- Upright rail on a refrigerator's chamber wall, in which shelf clips hang. Shelves must be adjustable in steps of 30 mm or less, without tools.
- Each clip is 16 mm wide, of 1.5 mm sheet. Its 12 mm wide hook, 7 mm high, swings in through the rail's face and lies behind it. A second tab enters 25.4 mm lower, and the shoulders beside it bear on the face.
- Four shelves, each 493 N with its load, on four clips. If a shelf rocks, two clips carry it: 247 N each, up to 12 mm out from the face.
- The wall is 0.76 mm steel on foam, reachable only from inside the chamber.
- Room: shelf edges pass 15 mm from the wall. The chamber is 1,531 mm high.
- Damp, 2 to 8 °C, wiped with 70% ethanol.
- Four per refrigerator, 8,000 a year.

Clips hook into slots, so the rail is a slotted face held away from the wall: a hat section.

- **Stainless 304, 0.91 mm, laser cut and folded, left bare.** Hooks would scrape a coating off the slots' edges.
- **45 slots, 13 x 4 mm, at 25.4 mm pitch**, to suit the clips and the 30 mm limit. A hook bears on 12 x 0.91 mm of edge: 247 N gives 23 MPa.
- **Face 20 mm wide.** After the bends, 16.2 mm of it is flat, just enough for the clip's 16 mm shoulders.
- **10.9 mm deep.** The 10 mm behind the face lets the 7 mm hook swing in, and 4 mm is left to the shelf's edge.
- **Flanges of 16 mm with eight holes for blind rivets**, as the wall's back is buried in foam. Four rocking shelves put 4 x 247 = 988 N on one rail, 124 N a rivet.
- **1,200 mm long**, so the four shelves can be spread over most of the chamber's height.

The part in build123d (millimetres):

```python
"""Pilaster."""

import math
from functools import cache
from build123d import *

TRIM = 0.91
PILASTER_L = 1200
PILASTER_W = 20
PILASTER_D = 10 + TRIM
SLOT, SLOT_PITCH, SLOT_FIRST, SLOTS = (13, 4), 25.4, 35, 45
PILASTER_FLANGE, PILASTER_RIVETS = 16, [(x, TRIM - PILASTER_D, z) for x in (-20.5, 20.5) for z in range(15, PILASTER_L, 390)]
RIVET_HOLE = 3.4
X = Vector(1, 0, 0)
Y = Vector(0, 1, 0)
Z = Vector(0, 0, 1)
CUT = Mode.SUBTRACT


def facing(way, points):
    """Places whose z points that way."""
    return [Plane(p, x_dir=X if way.Z else Z.cross(way), z_dir=way).location for p in points]


def pierce(places, d, reach=6):
    with Locations(*places):
        Cylinder(d / 2, 2 * reach, mode=CUT)


def rounded(points, radii):
    here = points[0]
    for before, corner, after, radius in zip(points, points[1:], points[2:], radii):
        back, on = (before - corner).normalized(), (after - corner).normalized()
        reach = radius / math.tan(math.radians(back.get_angle(on) / 2))
        Line(here, corner + back * reach)
        here = corner + on * reach
        TangentArc(corner + back * reach, here, tangent=-back)
    Line(here, points[-1])


def fold(plane, points, t, start, end):
    """Sheet t thick on the left of a bent line, from start to end along the plane's normal. Inner radius: t, 1 at least, 1.25 t in plate."""
    line, r = [Vector(p) for p in points], max(t, 1) if t < 3 else 1.25 * t
    left = [Z.cross(b - a).normalized() for a, b in zip(line, line[1:])]
    mitre = [left[0], *((m + n) / (1 + m.dot(n)) for m, n in zip(left, left[1:])), left[-1]]
    inward = [m.cross(n).Z > 0 for m, n in zip(left, left[1:])]
    other = [p + m * t for p, m in zip(line, mitre)]
    with BuildSketch(plane.offset(start)) as section:
        with BuildLine():
            rounded(line, [r + t * k for k in inward])
            rounded(other, [r + t * (not k) for k in inward])
            Line(line[0], other[0])
            Line(line[-1], other[-1])
        make_face()
    extrude(section.sketch, end - start, dir=plane.z_dir)


@cache
def make_pilaster():
    with BuildPart() as pilaster:
        section = [(PILASTER_W / 2 + PILASTER_FLANGE, TRIM - PILASTER_D), (PILASTER_W / 2, TRIM - PILASTER_D), (PILASTER_W / 2, 0)]
        fold(Plane.XY, section + [(-x, y) for x, y in section[::-1]], TRIM, 0, PILASTER_L)
        with Locations(*[(0, 0, SLOT_FIRST + k * SLOT_PITCH) for k in range(SLOTS)]):
            Box(SLOT[0], 4, SLOT[1], mode=CUT)
        pierce(facing(Y, PILASTER_RIVETS), RIVET_HOLE)
    return pilaster.part


result = make_pilaster()
```
